This lid closes the battery bay of a small survey drone, in the fuselage's back. Users open it at every battery change, without tools. Positions are x aft of the nose tip and z above the belly.

- Opening: x 102.1 to 279.9, about 71 mm wide in front and 95 behind, corner radius 27.4.
- A ledge inside it lies 1.3 mm below the outer surface, 1.6 thick, both measured upright. Its inner edges are at x 105.5 and 276.5.
- The lid continues the fuselage's surface: crown at z 110 at x 100, 121 at x 170, 124.5 from x 245. At x 170 it falls to 106 at 40 mm to each side.
- It carries a latch housing 39.6 × 10.4 × 6 mm from x 235.9, whose bolt slides under a face at z 120.9 and shoots aft under a keeper.
- The bolt's knob, 7.5 × 2.4 mm, is centred at x 267.5 when shut and moves 10 mm forward.
- Air suction: about 3 N.
- 25 a year.

The lid must lie flush, hold at both ends and come off without a hinge. I sinter it in PA12, standing on end so that the thin shell stays true. The skin is 1.2 mm measured upright, like the ledge, which leaves 0.1 mm over the ledge, and there is 0.4 mm all round. Where the sides slope most, by about 40°, the wall is only 1.2 × cos 40° = 0.9 mm square to the surface, still enough to sinter.

In front, a hook 14 mm wide reaches 2 mm under the ledge, with 0.4 mm of play in height. The lid tips on this hook and then draws off, so it needs no pin.

At the back, the skin thickens into a pad with a flat underside at z 120.9 for the bolt to slide on. Two cheeks, 1.1 mm thick and 4 mm deep, stand on either side of the housing. Glue on them takes the bolt's load in shear, where a joint on the roof alone would be peeled.

The knob's slot is 17.5 × 2.9 mm: 7.5 of knob plus 10 of travel, so its ends are the latch's stops.

CAD program (FreeCAD, mm):

```python
"""Front hatch."""

import math

import FreeCAD as App
import Part
from FreeCAD import Vector

RIB = 1.2
GLUE = 0.1  # bond line
NOSE_X = 81
TAIL_X = 622
BODY_ROWS = [
    (72, 102.5, 17, 61, 48, 90, 0), (NOSE_X, 105, 15, 61, 50, 90, 0), (100, 110, 11, 61, 54, 90, 0), (135, 116.5, 6, 61.5, 59, 90, 0),
    (170, 121, 3, 62.5, 62, 82, 0), (200, 123, 1.5, 64.5, 64.5, 69, 1), (225, 124, 0.7, 67.5, 70, 59, 3), (245, 124.5, 0.3, 71, 82, 55.5, 4.5),
    (262, 124.5, 0, 74.5, 107, 55, 5), (275, 124.5, 0, 76.7, 140, 55, 5.7), (282, 124.5, 0, 77.9, 156, 55, 7.2), (295, 124, 0, 79.5, 174, 55, 9.7),
    (315, 123.5, 0, 81.1, 184, 55, 12.1), (345, 121.5, 0, 82, 186, 54.5, 13.2), (380, 118.5, 0, 81.2, 186, 53, 12.1), (420, 113.5, 3, 78.6, 184, 50, 8.8),
    (460, 106.5, 9, 75.7, 174, 45, 5.2), (485, 102, 13.5, 73.8, 160, 41, 3), (503, 98, 17.5, 72.5, 140, 38, 1.9), (525, 93.5, 22.5, 70, 103, 34, 2.2),
    (555, 86.5, 30, 65.5, 62, 29, 3), (590, 78, 38.5, 61, 31, 24, 2), (TAIL_X, 71, 45, 58, 13, 22, 0), (626, 70.2, 45.8, 58, 12, 22, 0)]
SHOULDER, HAUNCH = 0.7, 0.35  # how softly the pod runs into the stub, above and below
FRONT_HATCH = (279.5, 47, 102.5, 35, 27)
HATCH_T, LEDGE_T, LEDGE_W = 1.2, 1.6, 3
KNOB, KNOB_BACK, LATCH_TRAVEL = (7.5, 2.4, 10), 12, 10
BOLT_TAIL = -8
LATCH_DROP = 3.6
SPRING_L = 22
HOUSING = (BOLT_TAIL - SPRING_L - 1.6, 8, 10.4, 6)  # from, to, wide, deep
HOUSING_GRIP = 4  # it is glued this deep between two cheeks of the hatch, which take the bolt's load in shear


def eased(rows, x):
    """The row at x, on curves that pass through the given rows and never overshoot them."""
    k = min(max(sum(r[0] <= x for r in rows) - 1, 0), len(rows) - 2)
    rate = lambda i, c: (rows[i + 1][c] - rows[i][c]) / (rows[i + 1][0] - rows[i][0])

    def slope(i, c):
        p, q = rate(max(i - 1, 0), c), rate(min(i, len(rows) - 2), c)
        return 2 * p * q / (p + q) if p * q > 0 else 0

    h = rows[k + 1][0] - rows[k][0]
    t = (x - rows[k][0]) / h
    return [(1 + 2 * t) * (1 - t) ** 2 * a + t * (1 - t) ** 2 * h * slope(k, c) + t * t * (3 - 2 * t) * b + t * t * (t - 1) * h * slope(k + 1, c)
            for c, (a, b) in enumerate(zip(rows[k], rows[k + 1]))]


def hull_z(row, y, side):
    """Height of a section's upper (1) or lower (-1) line at y: a round pod whose flank runs out into the wing stub."""
    _, top, belly, edge, half, pod, stub = row
    soft = lambda v: math.log1p(math.exp((1 - (v / pod) ** 2) / (SHOULDER if side > 0 else HAUNCH)))
    full = top - edge if side > 0 else edge - belly
    square = (full ** 2 - stub ** 2) * (soft(y) - soft(half)) / (soft(0) - soft(half)) + stub ** 2 * (1 - (y / half) ** 6)
    return edge + side * math.sqrt(max(square, 0))


def back_z(x, y=0):
    """Height of the fuselage's back."""
    return hull_z(eased(BODY_ROWS, x), y, 1)


def spline(points, start, end):
    """A cubic curve through the points at parameters 0, 1, 2 and so on, with the given derivatives at its ends."""
    n = len(points) - 1
    first, last = points[0] + start * (1 / 3), points[-1] - end * (1 / 3)
    diagonal = [3.5] + [4.0] * (n - 3) + [3.5]
    inner = [p * 6 for p in points[1:-1]]
    inner[0] = inner[0] - first * 1.5
    inner[-1] = inner[-1] - last * 1.5
    for k in range(1, n - 1):
        factor = 1 / diagonal[k - 1]
        diagonal[k] -= factor
        inner[k] = inner[k] - inner[k - 1] * factor
    inner[-1] = inner[-1] * (1 / diagonal[-1])
    for k in range(n - 3, -1, -1):
        inner[k] = (inner[k] - inner[k + 1]) * (1 / diagonal[k])

    curve = Part.BSplineCurve()
    curve.buildFromPolesMultsKnots([points[0], first, *inner, last, points[-1]], [4] + [1] * (n - 1) + [4],
                                   [float(k) for k in range(n + 1)], False, 3)
    return curve.toShape()


def hull_section(rows, x, count):
    """The outline at x."""
    row = eased(rows, x)

    def skin(turn, side):
        u, pod = math.cos(turn), row[4] / math.hypot(1, row[4] / 90)
        y = pod * u + (row[4] - pod) * u ** 5
        return Vector(row[0], y, hull_z(row, y, side))

    upper, lower = [[skin(math.pi * k / count, side) for k in range(count + 1)] for side in (1, -1)]
    lower[0], lower[-1] = upper[0], upper[-1]  # both lines meet at the stub's edges
    return Part.Wire([spline(p, Vector(0, 0, p[1].z - p[0].z), Vector(0, 0, p[0].z - p[1].z)) for p in (upper, lower)])


def hull(rows, start, end, sections, count):
    """A loft through sections that lie closer where the width changes fast."""
    fine = [eased(rows, start + (end - start) * k / 600) for k in range(601)]
    run = [0]
    for a, b in zip(fine, fine[1:]):
        run.append(run[-1] + math.hypot(b[0] - a[0], 0.8 * (b[4] - a[4])))
    along = [(s, row[0]) for s, row in zip(run, fine)]
    wires = [hull_section(rows, eased(along, run[-1] * k / sections)[1], count) for k in range(sections + 1)]
    return Part.makeLoft(wires, True, False, False, 8)


def block(x, y, z):
    """The room between limits along the three axes."""
    return Part.makeBox(*(abs(b - a) for a, b in (x, y, z)), Vector(min(x), min(y), min(z)))


def about(middle, size):
    return middle - size / 2, middle + size / 2


def hatch_plan(hatch):
    """A hatch's outline as an upright prism through the fuselage's back."""
    x0, half0, x1, half1, radius = hatch
    corners = [Vector(x, y, 86) for x, y in ((x0, half0), (x1, half1), (x1, -half1), (x0, -half0))]
    prism = Part.Face(Part.makePolygon(corners + corners[:1])).extrude(Vector(0, 0, 50))
    return prism.makeFillet(radius, [e for e in prism.Edges if e.BoundBox.ZLength > 1])


def under_back(depth):
    return body.translated(Vector(0, 0, -depth))


def latch_place(hatch):
    """The bolt shoots along x; z = 0 is the face that it slides on."""
    x = hatch[0] - KNOB_BACK
    return Vector(x, 0, round(back_z(x) - LATCH_DROP, 1))


hatch = FRONT_HATCH
body = hull(BODY_ROWS, BODY_ROWS[0][0], BODY_ROWS[-1][0], 42, 30)

latch, end = latch_place(hatch), hatch[2]
stem, under = end + LEDGE_W + 0.8, lambda x: back_z(x, 7) - HATCH_T - LEDGE_T - 0.5
tongue = [(stem, back_z(stem, 7) - 0.6), (stem, under(stem)), (end + 1, under(end + 1)), (end + 1, under(end + 1) - 1.4),
          (stem + 2.5, under(stem + 2.5) - 1.4), (stem + 2.5, back_z(stem + 2.5, 7) - 0.6)]
pad = block((HOUSING[0] - RIB, HOUSING[1]), about(0, HOUSING[2] + 2 * RIB), (-HOUSING_GRIP, 10)).translated(latch).common(under_back(0.6))

part = body.common(hatch_plan(hatch))
part = part.cut(under_back(HATCH_T))
part = part.fuse(pad).removeSplitter()

# hooks under the ledge
profile = [Vector(x, -7, z) for x, z in tongue]
hook = Part.Face(Part.makePolygon(profile + profile[:1])).extrude(Vector(0, 14, 0))
part = part.fuse(hook).removeSplitter()

part = part.cut(block((HOUSING[0] - GLUE, HOUSING[1] + 1), about(0, HOUSING[2] + 2 * GLUE), (-HOUSING[3], 0)).translated(latch))
part = part.cut(block((-KNOB[0] / 2 - LATCH_TRAVEL, KNOB[0] / 2), about(0, KNOB[1] + 0.5), (-2, 10)).translated(latch))

result = part.removeSplitter()
Part.show(result)
```
